Our quadcopter's telemetry antenna is an upright rod on a small plastic dome, and it wants metal under its foot: at least 24 cm², in electrical contact with the foot.

From the antenna's axis: the foot is 15 mm across, with a 6 mm stud 13 mm long that goes down through your part, 6 mm of dome and a 3 mm nut. The dome's top is a flat 18 mm across. A 2.4 mm peg, 1.6 mm high, stands on it 7 mm to the rear, to stop your part turning. A safety button sits on the dome's front, 23 mm ahead and 9 mm lower, and is pressed by a finger from above and in front, so stay within 15 mm of the axis on that side. It lives outdoors. 20 a year.

A disc round the antenna is the obvious form, but 24 cm² means a radius of 28 mm, and that would cover the button. So I move the disc back: 27 mm radius, centred 38 mm behind the axis, joined to the foot by a tongue 22 mm wide. The front ends 11 mm from the axis, and the area is about 27 cm².

It is laser-cut from 2 mm aluminium. Dome and nut use 9 mm of the 13 mm stud, so 2 mm of plate still leaves 2 mm of thread showing, and it stays above the 1.6 mm peg.

The holes are 6.5 mm for the stud and 2.6 mm for the peg. The inner corners are rounded to 8 mm. Paint protects it outdoors, but the metal under the foot stays bare for the contact.

The part in build123d (millimetres):

```python
"""Ground plane."""

from build123d import *

ROD_HOLE = 6.5
PLANE_R = 27
PLANE_REACH = 38
PLANE_T = 2
PLANE_KEY = 7


def holes(places, d):
    with Locations(*places):
        Circle(d / 2, mode=Mode.SUBTRACT)


with BuildPart() as plane:
    with BuildSketch() as face:
        SlotCenterPoint((0, PLANE_REACH / 2), (0, 0), 22)
        with Locations((0, PLANE_REACH)):
            Circle(PLANE_R)
        fillet([v for v in face.vertices() if 5 < v.Y < PLANE_REACH - 5], 8)
        holes([(0, 0)], ROD_HOLE)
        holes([(0, PLANE_KEY)], 2.6)
    extrude(amount=PLANE_T)

result = plane.part
```
